A motor winds a switch shaft up to the point where springs throw it on. The gear asked for here sits on that shaft but must let it run ahead, and let a hand turn it while the motor is parked. Axial positions are from the gear's rear face.

- Idler: 42 teeth, module 1.5, 20°, face 0 to 8 mm, axis 45 mm away. Ratio motor to shaft 1:1, with an 18-tooth motor pinion.
- Shaft: 10 mm, in a bronze bush of 12 mm outside and 8 mm length that this gear carries.
- Driver, pinned to the shaft: a lug 30° wide, out to 11.5 mm radius, from 8.1 to 12.1 mm. Its hub has 7.6 mm radius.
- From the parked middle, at least 115° free to each side before the lug is touched.
- A 3 mm pin, pushed in radially at 10.6 mm, must hold the gear parked during assembly.
- Torque 9 N m at most.

The ratio and the idler fix 18 teeth of module 1.5. What is left to design is how the gear pushes.

A curved dog stands on its front face, opposite the parked lug. It spans 99°. With the lug's 30°, that leaves 115.5° free to each side, so the shaft can fly ahead or be turned by hand without moving the motor.

The dog lies between radii of 8.7 and 11.5 mm: outside the driver's hub, and just inside the tooth roots at 11.6, so the hob passes it. It rises 4.1 mm, over the lug's full thickness. 9 N m at 10.1 mm is 890 N, or about 80 MPa on the contact face. A notch 3 mm wide and deep in its middle takes the timing pin.

The blank is turned with a full ring, which is milled away except for the dog. Teeth see 667 N, about 180 MPa. 16MnCr5 is case-hardened against wear on teeth and dog, and the bore is ground to 12 mm.

The model, in CadQuery:

```python
"""Drive gear. Runs free on the main shaft, on a bush. Its dog takes the driver along until the springs throw that ahead."""

import math
import cadquery as cq

FREE_TRAVEL = 115
GEAR_M = 1.5
BACKLASH = 0.08
DRIVE_Z = 18
SHAFT_D = 10
END_PLAY = 0.1
GEAR_W = 26.7
GEAR_T = 8
DRIVE_BORE, DRIVER_W, DRIVER_T = SHAFT_D + 2, GEAR_W + GEAR_T + END_PLAY, 4
DOG_RS, DOG_TOP, LUG_HALF = (8.7, 11.5), DRIVER_W + DRIVER_T - GEAR_W, 15
DOG_HALF = 180 - FREE_TRAVEL - LUG_HALF - 0.5  # the springs, not the motor, take the shaft to its stop
TIMING_HOLE = 3


def polar(r, degrees):
    return (r * math.cos(math.radians(degrees)), r * math.sin(math.radians(degrees)))


def sector(inner, outer, middle, half):
    """Part of a ring, so many degrees to each side of its middle."""
    return (
        cq.Workplane("XY")
        .moveTo(*polar(inner, middle - half))
        .lineTo(*polar(outer, middle - half))
        .threePointArc(polar(outer, middle), polar(outer, middle + half))
        .lineTo(*polar(inner, middle + half))
        .threePointArc(polar(inner, middle), polar(inner, middle - half))
        .close()
    )


def tooth_gap(teeth, m=GEAR_M, backlash=BACKLASH):
    """The gap between two involute teeth of 20 degrees, on the x axis."""
    alpha = math.radians(20)
    pitch = m * teeth / 2
    base, root, tip = pitch * math.cos(alpha), pitch - 1.25 * m, pitch + 1.15 * m

    def flank(r):
        roll = math.acos(min(base / r, 1))
        return polar(r, math.degrees(math.pi / 2 / teeth + backlash / 2 / pitch + math.tan(roll) - roll - math.tan(alpha) + alpha))

    start = max(base, root + 0.1 * m)
    side = [flank(start + (tip - start) * k / 4) for k in range(5)]
    foot = flank(root)
    return (
        cq.Workplane("XY")
        .moveTo(side[0][0], -side[0][1])
        .spline([(x, -y) for x, y in side[1:]], includeCurrent=True)
        .lineTo(*side[-1])
        .spline(side[-2::-1], includeCurrent=True)
        .lineTo(*foot)
        .lineTo(foot[0], -foot[1])
        .close()
    )


def spur(teeth, bore, thickness):
    gap = tooth_gap(teeth).extrude(thickness).val()
    gaps = cq.Workplane("XY").polarArray(0, 0, 360, teeth).eachpoint(lambda loc: gap.moved(loc))
    return (
        cq.Workplane("XY")
        .circle(GEAR_M * (teeth + 2) / 2)
        .circle(bore / 2)
        .extrude(thickness)
        .cut(gaps)
    )


dog = sector(*DOG_RS, -90, DOG_HALF).extrude(DOG_TOP)

# for the timing pin
timing_slot = (
    cq.Workplane("XY", origin=(0, -DOG_RS[1], DOG_TOP))
    .rect(TIMING_HOLE, 2 * DOG_RS[1])
    .extrude(-TIMING_HOLE)
)

result = spur(DRIVE_Z, DRIVE_BORE, GEAR_T).union(dog).cut(timing_slot)
```
